The innermost part of a drone's gimbal holds the camera and tilts with it. The datum is where the tilt axis crosses the lens line. On one side, 33 mm out, is the tilt motor's face: four M2 threads on a 15 mm circle, 7 mm pilot. The camera is a 38 mm cube on a 5 mm foot with a 1/4-20 screw, and has to be centred on the datum. Underneath, a payload plate is held by M3 screws 24 mm ahead, and 18 mm towards the motor. The side away from the motor carries a 22 mm square video camera, 12 mm deep and 12 g, a 20 x 18 mm sensor and a 28 mm round balance weight, 12 mm thick and 58 g. The video camera is glued on by its edge, level with the axis, with its front 19 mm ahead of it. The sensor's middle is 6 mm behind the axis and 12 mm below it. The weight sits 16 mm from the axis, 32 degrees back from upright, and shifts 4 mm along that line. An M3 button screw holds it from inside. The part carries 0.2 kg at 10 g, outdoors. 2,000 a year.

A floor with a leg at each side gives every item a flat seat, so I bend a U from 3 mm 5052-H32 sheet. At 10 g the 0.2 kg pulls 20 N. The weight and the video camera hang outside the far leg, 63 and 68 mm from the motor's face, and the rest at about 33 mm, so the pull acts at 44 mm. Over an 18 mm wide strap that is about 33 MPa, a fifth of the sheet's yield strength.

The floor's top lies 24 mm below the axis: half the cube plus its foot. An 11 x 6.6 mm slot lets the camera shift fore and aft for balance. A tongue runs forward to the front M3 screw. Both M3 holes are countersunk, so their heads stay out of the camera's way.

The motor's leg stands with its inner face at 30 mm, the other at 21 mm, which leaves 2 mm beside the cube. The head of the weight's screw takes 1.65 mm of that, and half a degree of lean would use up the other 0.35 mm, so this leg may lean out by up to a degree, but not in. That far leg is wider, to seat camera and sensor, and has the weight's slot. Four 4.4 mm holes in it let a key through to the motor's screws.

CAD program (build123d, mm):

```python
"""Pitch cradle. The datum, where the axes cross, is at (0, 0, 27); x points to the tilt motor and y ahead."""

import math
from functools import cache
from build123d import *

CLEAR_M2 = 2.4
CLEAR_M3 = 3.4
GIMBAL_MOTOR_D, GIMBAL_MOTOR_L, GIMBAL_PCD, GIMBAL_PILOT = 28, 15, 15, 7  # screw circle and pilot
BRACKET_T, BRACKET_R, BRACKET_W = 3, 3, 18
ROLL_DROP, ROLL_BACK, PITCH_SIDE = 51, 68, 48  # from the datum to the inner faces of the gimbal's two outer brackets; only PITCH_SIDE, to the tilt motor's fixed end, counts here
CRADLE_DROP, CRADLE_NEAR, CRADLE_FAR = 24, PITCH_SIDE - GIMBAL_MOTOR_L - BRACKET_T, 21  # the bay centres a 38 mm cube camera, on its foot, on the crossing
PAYLOAD_CENTRE, THUMB_NUT_AT = (0, 24), (18, 0)  # the plate's two screws, from the crossing
TRIPOD_SLOT, COUNTERSINK_D = (11, 6.6), 6.8  # for the camera's 1/4-20 screw (ISO 1222) and for ISO 10642 M3
TRIM_AT = 16
TRIM_ANGLE = 32
TRIM_TRAVEL = 4
CAMERA_FRONT = 19


def mirrored(half):
    """A closed outline from its half on +y."""
    return [*half, *[(x, -y) for x, y in reversed(half)]]


def outline(points, radius=0):
    """A polygon facing +z, with rounded corners."""
    turn = sum(a[0] * b[1] - a[1] * b[0] for a, b in zip(points, [*points[1:], points[0]]))
    face = Face(Wire.make_polygon(points if turn > 0 else points[::-1]))
    return face.fillet_2d(radius, face.vertices()) if radius else face


def point(at, x=0, y=0, z=0):
    return [round(v, 4) for v in (at * Pos(x, y, z)).position]


def way(at, x, y, z):
    return [round(v, 6) for v in ((at * Pos(x, y, z)).position - at.position).normalized()]


GIMBAL_HOLES = [(u * GIMBAL_PCD / math.sqrt(8), v * GIMBAL_PCD / math.sqrt(8)) for u in (-1, 1) for v in (-1, 1)]


def motor_seat(length):
    """One flat of a bracket: a motor's seat at the origin, and its strap along +x to the bend."""
    with BuildSketch() as flat:
        Rectangle(length - BRACKET_R, BRACKET_W, align=(Align.MIN, Align.CENTER))
        Circle(GIMBAL_MOTOR_D / 2 - 1)
        Circle(GIMBAL_PILOT / 2, mode=Mode.SUBTRACT)
        with Locations(*GIMBAL_HOLES):
            Circle(CLEAR_M2 / 2, mode=Mode.SUBTRACT)
    return flat.sketch


def cradle_floor():
    """The payload's seat, with a tongue to the middle of the payload plate."""
    with BuildSketch() as flat:
        add(outline(mirrored([(BRACKET_R - CRADLE_FAR, BRACKET_W / 2), (CRADLE_NEAR - BRACKET_R, BRACKET_W / 2)])))
        add(outline([(-8, -12), (8, -12), (6, PAYLOAD_CENTRE[1] + 6), (-6, PAYLOAD_CENTRE[1] + 6)], 2.5))
        SlotOverall(*TRIPOD_SLOT, rotation=90, mode=Mode.SUBTRACT)
    return flat.sketch


def cradle_cheek():
    """The cradle's far leg about the pitch axis, x down and y back: seats for camera and sensor, the trim weight's slot, and four ways for the key to the motor's screws."""
    with BuildSketch() as flat:
        Rectangle(CRADLE_DROP - BRACKET_R, BRACKET_W, align=(Align.MIN, Align.CENTER))
        add(outline([(9, -CAMERA_FRONT), (14, -14), (14, 16), (-21, 16), (-21, 5), (-10, -CAMERA_FRONT)], 3))
        with Locations(Rot(0, 0, 180 - TRIM_ANGLE) * Pos(TRIM_AT, 0)):
            SlotCenterToCenter(TRIM_TRAVEL, CLEAR_M3, mode=Mode.SUBTRACT)
        with Locations(*GIMBAL_HOLES):
            Circle(2.2, mode=Mode.SUBTRACT)
    return flat.sketch


def bracket_flats(axis):
    """A bracket's floor and its legs, each with its heading, the reach to its inner face, the rise from the floor to its middle, and its flat."""
    if axis == "pitch":
        return cradle_floor(), [(0, CRADLE_NEAR, CRADLE_DROP, motor_seat(CRADLE_DROP)), (180, CRADLE_FAR, CRADLE_DROP, cradle_cheek())]
    reach, rise = (ROLL_BACK, ROLL_DROP) if axis == "yaw" else (PITCH_SIDE, ROLL_BACK - GIMBAL_MOTOR_L - BRACKET_T)
    return motor_seat(reach), [(0, reach, rise, motor_seat(rise))]


def bracket(floor, legs, countersunk=()):
    """The floor lies on z = 0."""
    with BuildPart() as arm:
        extrude(floor, BRACKET_T)
        for heading, reach, rise, flat in legs:
            bend = Rot(0, 0, heading) * Pos(reach - BRACKET_R, 0, 0)
            with BuildSketch(bend * Location(Plane.YZ)):
                Rectangle(BRACKET_W, BRACKET_T, align=(Align.CENTER, Align.MIN))
            revolve(axis=Axis(point(bend, z=BRACKET_T + BRACKET_R), way(bend, 0, -1, 0)), revolution_arc=90)
            extrude(bend * Location(Plane((BRACKET_R, 0, BRACKET_T + rise), x_dir=(0, 0, -1), z_dir=(1, 0, 0))) * flat, BRACKET_T)
        for x, y in countersunk:
            with Locations((x, y, BRACKET_T)):
                CounterSinkHole(CLEAR_M3 / 2, COUNTERSINK_D / 2, BRACKET_T, 90)
    return arm.part


@cache
def make_pitch_cradle():
    return bracket(*bracket_flats("pitch"), (PAYLOAD_CENTRE, THUMB_NUT_AT))


result = make_pitch_cradle()
```
